- This part catches 6 mL of filtrate under a centrifugal filter and carries that filter in the rotor.
- Measure from its rim, downwards.
- Filter: a 16.5 mm collar sits on the rim. Below it a 14.2 mm spigot enters 16 mm deep, with two opposite pads 4 mm wide, 10 mm long and 14.85 mm across at the rim. A blade reaches 19 mm down and must stay above the filtrate when upright.
- Rotor: hole 17.2 mm; the seat closes over the last 23 mm from about 16 to 5 mm.
- Length: 85 mm at most.
- Load: 560 N along the axis, from collar to seat.
- Handling: pushed on and pulled off by hand; contents and the filter's scale visible through the wall.
- Contact with aqueous buffers and 70% ethanol, 4 to 40 °C.
- Quantity: 1,000,000 a year.

The user reads a scale through this wall, so it is clear polycarbonate, moulded between a polished cavity and core with about 0.5° draft.

At 74 mm long it holds about 6.3 mL below the blade. The outside is 16.7 mm at the rim, leaving 0.5 mm in the smallest hole for the oval that the pads force on the mouth. The last 23 mm taper to a 5 mm tip to match the seat.

The wall is about 1 mm. Just above the cone its section is 47.6 mm², so 560 N gives 12 MPa, well below the yield of about 62. A 6 mm round inside and out eases the turn into the cone. The floor is 2 mm thick, where the gate feeds the part.

The bore is 14.65 mm, 0.2 mm tight on the pads, and opens by 0.2 mm a side at the rim to lead them in. Ethanol on that stressed rim needs testing for crazing.

CAD program (CadQuery, mm):

```python
"""Filtrate tube. Heights run up from its tip; the rim, from which the brief measures down, is at TUBE_LENGTH."""

from math import radians, tan
import cadquery as cq

DRAFT = 0.5
EDGE = 0.3
TUBE_LENGTH, CONE_LENGTH = 74, 23  # for the rotor cavity of a 15 mL conical tube
TUBE_D, TUBE_BORE = 16.7, 14.65  # takes the filtrate inside a wall thick enough to fill
TIP_D, TIP_BORE, TIP_FLOOR, TIP_ROUND, KNEE_ROUND = 5, 3, 2, 0.7, 6
LEAD_IN = 0.2


def rise(run, angle=DRAFT):
    return run * tan(radians(angle))


def corner(r, z):
    return cq.selectors.NearestToPointSelector((r, z, 0))


knee, tip, bore = TUBE_D / 2 - rise(TUBE_LENGTH - CONE_LENGTH), TIP_D / 2, TUBE_BORE / 2
wall, floor = TUBE_D / 2 - bore, TIP_BORE / 2
half = (
    cq.Sketch()
    .polygon([(0, 0), (tip, 0), (knee, CONE_LENGTH), (TUBE_D / 2, TUBE_LENGTH), (bore + LEAD_IN, TUBE_LENGTH),
              (bore, TUBE_LENGTH - 2 * EDGE), (knee - wall, CONE_LENGTH), (floor, TIP_FLOOR), (0, TIP_FLOOR), (0, 0)])
    .vertices(">>Y[2]")
    .fillet(KNEE_ROUND)
    .reset()
    .vertices(corner(tip, 0) + corner(floor, TIP_FLOOR))
    .fillet(TIP_ROUND)
    .reset()
)
tube = cq.Workplane("XZ").placeSketch(half).revolve(360, (0, 0, 0), (0, 1, 0))

result = tube
```
